Two joints of a small robot arm are forks. On one side of each, this part carries the support bearing of the inner link, and the arm's cables cross the joint through it.

- Datum: outer face of the fork's side plate, z = 0, inward negative.
- Side plate: 6 mm thick, bore 54 mm, four M3 threads on a 64 mm circle.
- Ball bearing: 50 × 65 × 7 mm, from z = -7 to -14 mm; its inner ring is pressed on, and a spring washer pushes the bearing outward.
- Cables need 40 mm clear, and bend sharply where they leave outside.
- Radial load up to 1.6 kN, when the base drive's 127 N m peak is taken across bearings 78 mm apart.
- 3,000 a year.

Everything here is round and must be concentric, so it is turned from 6061-T6, with pilot and bearing seat in one chucking.

The bore is 44 mm, which leaves a 3 mm wall under the 50 mm seat. That is ample: 1.6 kN on 50 × 7 mm presses with 4.6 MPa, and the bearing's middle is only 4.5 mm from the plate.

The 54 mm pilot runs 1 mm past the plate and forms the shoulder for the inner ring. It takes the radial load, so the four screws only clamp. They pass a flange 72 mm across and 3 mm thick, which lies on the plate's outside. The bearing is wider than the plate's bore, so it is pressed on from inside, and plate, journal and bearing go into the fork together.

At the outer end the bore opens to 52 mm through two slopes, so that the cables bend over no sharp edge. The inner end has a 1.5 mm chamfer for the same reason.

The model, in CadQuery:

```python
"""Journal."""

import cadquery as cq

SLIP = 0.03  # play of a pilot, taken off the shaft
SHAFT_GRIP = 0.006  # a bearing's inner ring is pressed on a k5 seat; its outer ring slides into an H7 bore
LEAD = 0.5  # lead-in chamfer
CLEAR = {2.5: 2.9, 3: 3.4, 4: 4.5, 5: 5.5, 10: 11}
JOURNAL_PCD = 64


def pilot(d, play=SLIP):
    return (d - play) / 2


def tight_shaft(d):
    return (d + SHAFT_GRIP) / 2


# half section (r, z) about Z
profile = [
    (22, -14 + 1.5),
    (22 + 1.5, -14),
    (tight_shaft(50) - LEAD, -14),
    (tight_shaft(50), -14 + LEAD),
    (tight_shaft(50), -7),
    (pilot(54) - 0.3, -7),
    (pilot(54), -7 + 0.3),
    (pilot(54), 0),
    (36, 0),
    (36, 3 - LEAD),
    (36 - LEAD, 3),
    (26, 3),
    (23, 1.5),
    (22, -2),
]

result = (
    cq.Workplane("XZ")
    .polyline(profile)
    .close()
    .revolve(360, (0, 0), (0, 1))
    .faces(">Z")
    .workplane(origin=(0, 0, 3))
    .polarArray(JOURNAL_PCD / 2, 45, 360, 4)
    .hole(CLEAR[3])
)
```
